A drone carries a launching tube under its belly, held up against a fixed saddle. This part closes round the tube from below and swings down to release it. Datum: tube axis at the middle of the saddle; x along the tube, y right, z up.

- Tube: 73 mm across. The saddle is 74 mm long.
- Hinge: axis along x at y = 44, z = 0. The saddle's knuckles, 9 mm across, leave 46.6 mm free between them. An M3 screw enters from each end and reaches 6.3 mm past its knuckle.
- Left side: the saddle has an ear with its underside at z = 10 and takes two 2.9 mm screws from below, at x = ±22, y = -45.5.
- Load: 200 N downward from the tube when it fires.
- The ground is 76 mm below the axis.
- Five a year.

Clamping puts this part in tension round the tube, and a print is weakest between its layers. So it is printed in PETG standing on end, with the tube's axis upright, and the pull runs along the layers. The knuckle and its web begin 14 mm above the bed and need support under them.

The band is 4 mm thick and 74 mm long, bored to the tube's own 36.5 mm radius. Half the load goes to each side: 100 N over 4 × 74 mm² is 0.34 MPa of plain tension. Bending is worse. Where the web runs out, the hinge pulls 8.4 mm outside the middle of the band: 840 N mm, taken on the web's 46 mm alone, over 46 × 4² / 6 = 123 mm³ is 6.8 MPa. The screws pull 7 mm outside it: 700 N mm over 74 × 4² / 6 = 197 mm³ is 3.5 MPa. PETG bears about 40 MPa along its layers. The ear on the left is 7 mm thick and stops 6 mm below the saddle's ear. That gap lets the two screws draw the band tight before the ears can meet.

On the right a 46 mm knuckle fits between the saddle's two with 0.3 mm at each end. Its ends have 4 mm holes, 8 mm deep, for threaded inserts, so the hinge screws do not cut into plastic. A wedge-shaped web joins knuckle to band.

The ear's edge is 99.5 mm from the hinge, so with the drone standing it meets the ground after 48° of swing. That still lets the tube come 20 mm down from the saddle.

CAD program (OpenSCAD, mm):

```openscad
// Front strap. Hinged to the saddle on the right, drawn up round the barrel by two screws on the left.

$fn = 192;

BOTH = [-1, 1];
M3_PRINTED = 3.4;
INSERT_D = 4;
INSERT_L = 6;
LEAD_IN = 0.5;
BARREL_D = 73;
CLAMP_L = 74;
CLAMP_T = 4;
HINGE_Y = 44;
KNUCKLE_R = 4.5;
KNUCKLE_L = 14;
CLAMP_SCREW_X = 22;
CLAMP_SCREW_Y = -45.5;
STRAP_EAR = [-3, 4];

r = BARREL_D / 2;
knuckle = CLAMP_L / 2 - KNUCKLE_L;
eps = 0.01;

// A rectangle between two pairs of limits.
module span(u, v) {
    translate([u[0], v[0]])
        square([u[1] - u[0], v[1] - v[0]]);
}

// Extrudes a YZ profile along x, centred on the origin.
module along_x(length) {
    rotate([90, 0, 90])
        linear_extrude(height = length, center = true)
            children();
}

// A convex YZ profile with both ends chamfered.
module chamfered_along_x(length, c) {
    hull() {
        along_x(length - 2 * c) children();
        along_x(length) offset(delta = -c) children();
    }
}

module hinge_knuckle() {
    chamfered_along_x(2 * knuckle, LEAD_IN)
        polygon([
            [r - 3, -20],
            [HINGE_Y + 3, -3],
            [HINGE_Y - 3, 2],
            [r + 1, -KNUCKLE_R - 1]
        ]);
    chamfered_along_x(2 * knuckle, LEAD_IN)
        translate([HINGE_Y, 0])
            circle(KNUCKLE_R);
}

module strap_profile() {
    difference() {
        union() {
            circle(r + CLAMP_T);
            span([CLAMP_SCREW_Y - 10, -r], STRAP_EAR);
        }
        circle(r);
        polygon([
            [-r, 0],
            [0, 0],
            [0, -KNUCKLE_R - 1],
            [2 * r, -KNUCKLE_R - 1],
            [2 * r, 2 * r],
            [-2 * r, 2 * r],
            [-2 * r, STRAP_EAR[1]],
            [-r, STRAP_EAR[1]]
        ]);
    }
}

difference() {
    union() {
        hinge_knuckle();
        along_x(CLAMP_L) strap_profile();
    }

    // Hinge inserts, one in each end of the knuckle
    for (s = BOTH)
        translate([s * (knuckle - (INSERT_L + 2) / 2 + eps / 2), HINGE_Y, 0])
            rotate([0, 90, 0])
                cylinder(h = INSERT_L + 2 + eps, d = INSERT_D, center = true);

    // Clamp screws
    for (s = BOTH)
        translate([s * CLAMP_SCREW_X, CLAMP_SCREW_Y, 0])
            cylinder(h = 10, d = M3_PRINTED, center = true);
}
```
